Two million times a year, an M6 x 1 screw needs a thread that floats behind a rack rail and cannot spin. The thread sits loose in a spring-steel pocket, 11.6 mm square inside about the screw's axis and 5.2 mm deep from its floor to two shoulders at the front. Bends of 0.525 mm inside radius join floor and walls, starting 5.27 mm from the axis. The shoulders are 8.6 mm wide and are backed by the rail only from 4.75 mm outward on two opposite sides. The part must float 0.3 mm each way, give three full turns and pull against the shoulders with 4,000 N. The screw may arrive off centre, and the air is often damp.

The seat decides the size. At 11 mm square the nut keeps its 0.3 mm of float and covers the backed shoulders by 0.75 mm a side, or 310 MPa at 4,000 N. Shifted fully, one side still has 0.45 mm and beds in slightly. The front is therefore flat out to its edges.

The rear is chamfered at 30 degrees outside a 9.5 mm circle, so it sits on the floor without riding up the bends. Being square, it meets the pocket's walls after a few degrees of turn.

It is cold formed from C10C wire, pierced, tapped and zinc plated; the cold work gives the strength without a furnace. Forming wants blunt corners, hence the 1.5 mm radii. Countersinks 6.6 mm across guide the screw in and leave 3.6 turns in the 4.2 mm thickness.

CAD program (CadQuery, mm):

```python
"""Nut. Stands on its chamfered rear at z = 0; the front bears on the shoulders and is flat out to its edges."""

from math import radians, tan
import cadquery as cq

THREAD = 6
NUT_FLATS = 11
NUT_THICK, NUT_CORNER_R = 4.2, 1.5
NUT_FACE_D, NUT_CHAMFER = 9.5, 30  # the rear is chamfered outside this circle, and so clears the cage's bends
SINK_D = 6.6  # 90 degree countersinks

nut = (
    cq.Workplane("XY")
    .rect(NUT_FLATS, NUT_FLATS)
    .extrude(NUT_THICK)
    .edges("|Z")
    .fillet(NUT_CORNER_R)
)

# Chamfered rear
flare = NUT_THICK / tan(radians(NUT_CHAMFER))
nut = nut.intersect(
    cq.Workplane(obj=cq.Solid.makeCone(NUT_FACE_D / 2, NUT_FACE_D / 2 + flare, NUT_THICK))
)

# Thread and countersinks
nut = (
    nut.faces(">Z")
    .workplane(origin=(0, 0, NUT_THICK))
    .hole(THREAD)
    .edges("%CIRCLE")
    .edges(cq.selectors.RadiusNthSelector(1))  # the rims of the thread, next in size after the corners
    .chamfer((SINK_D - THREAD) / 2)
)

result = nut
```
